This is the bracket over the wearer's right shoulder that carries two swinging links of an arm support. Datum: front pivot, x outward, y ahead, z up from the cross tube's axis.

The cross tube, 18 mm with a 15.6 mm bore, ends at (-51.7, -144.4, 0) and points outward, 12° ahead. On the same line, at (-30.2, -139.9), the bracket must carry an 18 mm magnet plug with a 10.9 mm spigot.

The front pivot's link runs on a face at z = 7; the rear pivot, at (2, -45), has its link under a face at z = 0 and needs 12 mm below it. Both have 19 mm thrust bearings and 6 mm pins with M3 threads in their tips. A cover is screwed on from below at (-18, -52) and (-12, -24).

The arm's lift puts 14 N m on the pivots and 19 N m on the tube's end. Keep it light. 100 a year.

The pivots lie about 100 and 145 mm ahead of the tube's end, so the bracket is a beam with a flat deck at one end and a round boss at the other. It is milled from one piece of 7075: a weld at the boss would soften the alloy where the moment is highest.

The boss ends in a spigot, 15.45 mm across and 20 mm long, bonded into the tube and held by a 3 mm pin. With its 11 mm bore it sees about 19,000 / 269 = 71 MPa of plain bending at its shoulder. The bore also takes the magnet plug.

The beam is 12 mm deep. Three 5 mm cross holes save weight at mid-depth, where vertical bending stresses it least. The deck is 7 mm thick, which gives both bearing faces, and is pocketed from below to leave 2 mm. Each pivot pin stands in a 6 mm seat, 4.5 mm deep, and a countersunk M3 screw from the far face draws it in.

CAD program (OpenSCAD, mm):

```openscad
// Fixed link.

$fn = 96;
eps = 0.01;

SWEEP = 12;  // the cross tubes lean forward
CROSS_D = 18;
CROSS_WALL = 1.2;
CROSS_END = 123;
BOSS_END = 145;
// of the fixed link, in the cross tube
SPIGOT_D = CROSS_D - 2 * CROSS_WALL - 0.15;
SPIGOT_L = 20;
SPIGOT_BORE = 11;
SPIGOT_PIN = 111;
SPIGOT_PIN_D = 3;
FRONT_PIVOT = [172, 170];
REAR_PIVOT = [174, 125];
DECK_T = 7;
BEAM_H = 12;
BEAM_BLEND = 6.5;
// three holes across the beam
BEAM_HOLE_AT = [-51, -107];
BEAM_HOLE_PITCH = 16;
BEAM_HOLE_D = 5;
BEAM_HOLE_WAY = -16.5;
PIVOT_D = 6;
PIVOT_SEAT = 4.5;
DECK_POCKET = 5;
HEAD_SCREWS = [[-18, -52], [-12, -24]];
PRESS = 0.02;  // the seat of a pressed pin or bearing is so much under its size
LEAD_IN = 0.4;  // chamfer at the mouth of a socket or seat

under = DECK_T - BEAM_H;

function polar(radius, angle, centre = [0, 0]) =
    [centre[0] + radius * cos(angle), centre[1] + radius * sin(angle)];

function bearing(a, b) = atan2(b[1] - a[1], b[0] - a[0]);

function on_tube(along, ahead = 0) = polar(ahead, SWEEP + 90, polar(along, SWEEP));

function by_tube(along, ahead = 0) = on_tube(along, ahead) - FRONT_PIVOT;

function arc(centre, radius, start, turn) =
    let (n = max(1, ceil(abs(turn) * $fn / 360)))
    [for (k = [0:n]) polar(radius, start + turn * k / n, centre)];

// The direction of the belt's straight run from circle a to circle b
function way(a, b) =
    bearing(a, b) + asin((a[2] - b[2]) / norm([b[0] - a[0], b[1] - a[1]]));

function full_turn(angle) = angle - 360 * floor(angle / 360);

// The outline of a belt laid anticlockwise round [x, y, r] circles; it leaves those with a negative r outside.
function belt(circles) =
    let (
        n = len(circles),
        ways = [for (k = [0:n - 1]) way(circles[k], circles[(k + 1) % n])]
    )
    [for (k = [0:n - 1])
        let (
            c = circles[k],
            before = ways[(k + n - 1) % n],
            turn = full_turn(ways[k] - before) - (c[2] < 0 ? 360 : 0)
        )
        each (c[2] == 0 ? [[c[0], c[1]]] : arc(c, c[2], before - 90, turn))];

REAR_HEAD = REAR_PIVOT - FRONT_PIVOT;
HEAD_CIRCLES = [[REAR_HEAD[0], REAR_HEAD[1], 14], [0, 0, 16]];

// x ahead, y up, z along the cross tube
module at_tube_end() {
    translate(concat(by_tube(CROSS_END), 0))
        rotate([90, 0, 90 + SWEEP])
            children();
}

// Each pivot pin stands in a bore of the deck, and a countersunk screw from the far face draws it onto the bore's floor.
module pivot_seat() {
    translate([0, 0, -eps]) {
        cylinder(d = PIVOT_D, h = PIVOT_SEAT + eps);
        cylinder(r1 = PIVOT_D / 2 + LEAD_IN + eps, r2 = PIVOT_D / 2 - LEAD_IN, h = 2 * LEAD_IN + eps);
    }
    cylinder(r = 1.6, h = DECK_T);
    translate([0, 0, DECK_T - 3.36])
        cylinder(r1 = 0, r2 = 3.36 + eps, h = 3.36 + eps);
}

module fixed_link_outline() {
    r = CROSS_D / 2;
    boss = [
        concat(by_tube(CROSS_END, r + 5), 0),
        concat(by_tube(CROSS_END, -r - 1), 0),
        concat(by_tube(BOSS_END, -r - 1), 0),
        concat(by_tube(BOSS_END, r + 1.5), 0)
    ];
    polygon(belt(concat(boss, [[-26, -118.5, -12], [-14.2, -68.5, -9]], HEAD_CIRCLES)));
}

// The tube's round blends into the flat beam
module beam_section() {
    offset(r = -BEAM_BLEND) offset(delta = BEAM_BLEND) {
        circle(d = CROSS_D);
        translate([0, under]) square([200, BEAM_H]);
    }
}

module spigot() {
    r = SPIGOT_D / 2;
    rotate_extrude()
        polygon([
            [0, -SPIGOT_L],
            [r - LEAD_IN, -SPIGOT_L],
            [r, -SPIGOT_L + LEAD_IN],
            [r, eps],
            [0, eps]
        ]);
}

module groove(radius, start, end, half) {
    polygon(concat(
        arc([0, 0], radius + half, start, end - start),
        arc([0, 0], radius - half, end, start - end)
    ));
    for (a = [start, end])
        translate(polar(radius, a)) circle(half);
}

difference() {
    union() {
        intersection() {
            translate([0, 0, -CROSS_D])
                linear_extrude(2 * CROSS_D) fixed_link_outline();
            at_tube_end()
                translate([0, 0, -1])
                    linear_extrude(151) beam_section();
        }
        at_tube_end() spigot();
    }

    at_tube_end()
        translate([0, 0, -SPIGOT_L - eps])
            cylinder(d = SPIGOT_BORE, h = BOSS_END - CROSS_END + SPIGOT_L + 2 * eps);
    translate(concat(by_tube(SPIGOT_PIN), -CROSS_D))
        cylinder(d = SPIGOT_PIN_D - PRESS, h = 2 * CROSS_D);

    for (k = [0:2])
        translate(concat(polar(k * BEAM_HOLE_PITCH, BEAM_HOLE_WAY + 90, BEAM_HOLE_AT), DECK_T - BEAM_H / 2))
            rotate([0, 90, BEAM_HOLE_WAY])
                cylinder(d = BEAM_HOLE_D, h = 21);

    // The beam runs on at full depth past the waist and beside the rear pivot; the pocket keeps well off that way
    translate([0, 0, under - eps])
        linear_extrude(-under + eps)
            offset(r = -10) offset(delta = 10)
                polygon([[-10.3, -75], [30, -75], [30, 30], [-40, 30], [-40, -5], [-10.3, -43]]);
    translate([0, 0, -eps])
        linear_extrude(DECK_POCKET + eps) {
            polygon(belt([[-11, -27.5, 5], [6.5, -28, 5], [6.5, -11, 5], [0, 0, -7], [-7, -11, 5]]));
            groove(10.3, 45, 135, 3.5);
        }

    translate(concat(REAR_HEAD, 0)) pivot_seat();
    translate([0, 0, DECK_T]) mirror([0, 0, 1]) pivot_seat();

    translate(concat(HEAD_SCREWS[0], under - eps))
        cylinder(d = 6.5, h = DECK_POCKET - under + eps);
    for (at = HEAD_SCREWS)
        translate(concat(at, -BEAM_H))
            cylinder(r = 1.6, h = 2 * BEAM_H);
}
```
